- Insulates one end of one stator tooth and shapes the coil wound round it.
- Datum: end face of the steel stack; radii from the motor's axis, along the tooth's middle.
- Tooth: 6 wide; twelve teeth, 30° apart. A 1.5 hole in the yoke at radius 34.4 can locate the former.
- Slot liners: 0.25 thick, along both sides of the tooth, standing 1 mm out of the stack between radii 24.2 and 33.4.
- Coil: 31 turns of 0.85 wire, between radii 24.5 and 32.05; it builds up 3 mm at the inner end and 5 mm at the outer.
- Room: radii 23 to 37, and 7.7 mm out from the stack.
- Winding tension first, then epoxy potting; 120 °C in service, class F.
- 240,000 a year.

Winding tension, then years at 120 °C, point to glass-filled PPS, and 240,000 a year to injection moulding.

The wire bends over a saddle 5.96 wide and 1.6 thick, just inside the tooth's 6 mm so that the liners lie flat beside it. Its top edges are rounded by 0.45 to spare the enamel.

Two guards hold the turns, 7.65 mm apart. They rise to 7.2 mm, which is 0.6 above the coil's thickest end and still inside the room. The inner guard is 9 wide and the outer 13, so neighbours on the closed ring stay more than 3 mm apart.

The guards' wings start 1.1 mm above the stack, clear of the liners' ends. The mould parts at that level, so there are no undercuts. A tapered peg, 1.4 mm thick and 3 long, sits in the yoke's hole until the coil clamps the former down.

The part in build123d (millimetres):

```python
"""Front coil former. For one end of one tooth, about the X axis."""

import math
from build123d import *

TOOTH_W = 6
PEG_R = 34.4
PEG_D = 1.4
PEG_L = 3
LINER_OVER = 1
LINER_PLAY = 0.02
FORMER_BASE, FORMER_H, FORMER_TO = 1.6, 7.2, 35.6
INNER_GUARD, OUTER_GUARD = (23.3, 24.45, 9), (32.1, 33.3, 13)  # from, to, wide


def tan(degrees):
    return math.tan(math.radians(degrees))


def sketch(points, plane=Plane.XY):
    """A closed outline with its corner radii, as a face on that plane."""
    with BuildSketch() as flat:
        clockwise = sum(a[0] * b[1] - a[1] * b[0] for a, b in zip(points, [*points[1:], points[0]])) < 0
        Polygon(*[p[:2] for p in (points[::-1] if clockwise else points)], align=None)
        for radius in sorted({p[2] for p in points if len(p) > 2}):
            corners = [Vector(p[:2]) for p in points if p[2:] == (radius,)]
            fillet([v for v in flat.vertices() if any((Vector(v) - c).length < 1e-6 for c in corners)], radius)
    return plane * flat.sketch


def inset(points, by):
    """An anticlockwise outline with every side moved in by that much."""
    moved = []
    for before, (x, y, *radius), after in zip([points[-1], *points], points, [*points[1:], points[0]]):
        a, b = (Vector(x, y) - Vector(before[:2])).normalized(), (Vector(after[:2]) - Vector(x, y)).normalized()
        shift = Vector(-a.Y - b.Y, a.X + b.X) * (by / (1 + a.dot(b)))
        moved.append((x + shift.X, y + shift.Y, *[r - by * math.copysign(1, a.cross(b).Z) for r in radius]))
    return moved


def drafted(points, z0, z1, degrees):
    """The two sections to loft for an outline at z0 whose walls lean in by the draft on their way to z1."""
    return [sketch(points, Plane.XY.offset(z0)), sketch(inset(points, abs(z1 - z0) * tan(degrees)), Plane.XY.offset(z1))]


def box_outline(x0, y0, x1, y1, *radius):
    return [(x0, y0, *radius), (x1, y0, *radius), (x1, y1, *radius), (x0, y1, *radius)]


FORMER_PARTING = LINER_OVER + 0.1  # below it the liners' ends lie beside the former
FORMER_DRAFT = 0.7

half = TOOTH_W / 2 - LINER_PLAY
saddle = Plane.YZ.offset(INNER_GUARD[0] + 0.1)
with BuildPart() as former:
    extrude(sketch([(-half, 0), (half, 0), (half, FORMER_BASE, 0.45), (-half, FORMER_BASE, 0.45)], saddle), FORMER_TO - saddle.origin.X)
    for near, far, wide in (INNER_GUARD, OUTER_GUARD):
        loft(drafted(box_outline(near, -wide / 2, far, wide / 2, 0.3), FORMER_PARTING, FORMER_H, FORMER_DRAFT), ruled=True)
    with BuildSketch():
        with Locations((PEG_R, 0)):
            Circle(PEG_D / 2)
    extrude(amount=-PEG_L, taper=1)

result = former.part
```
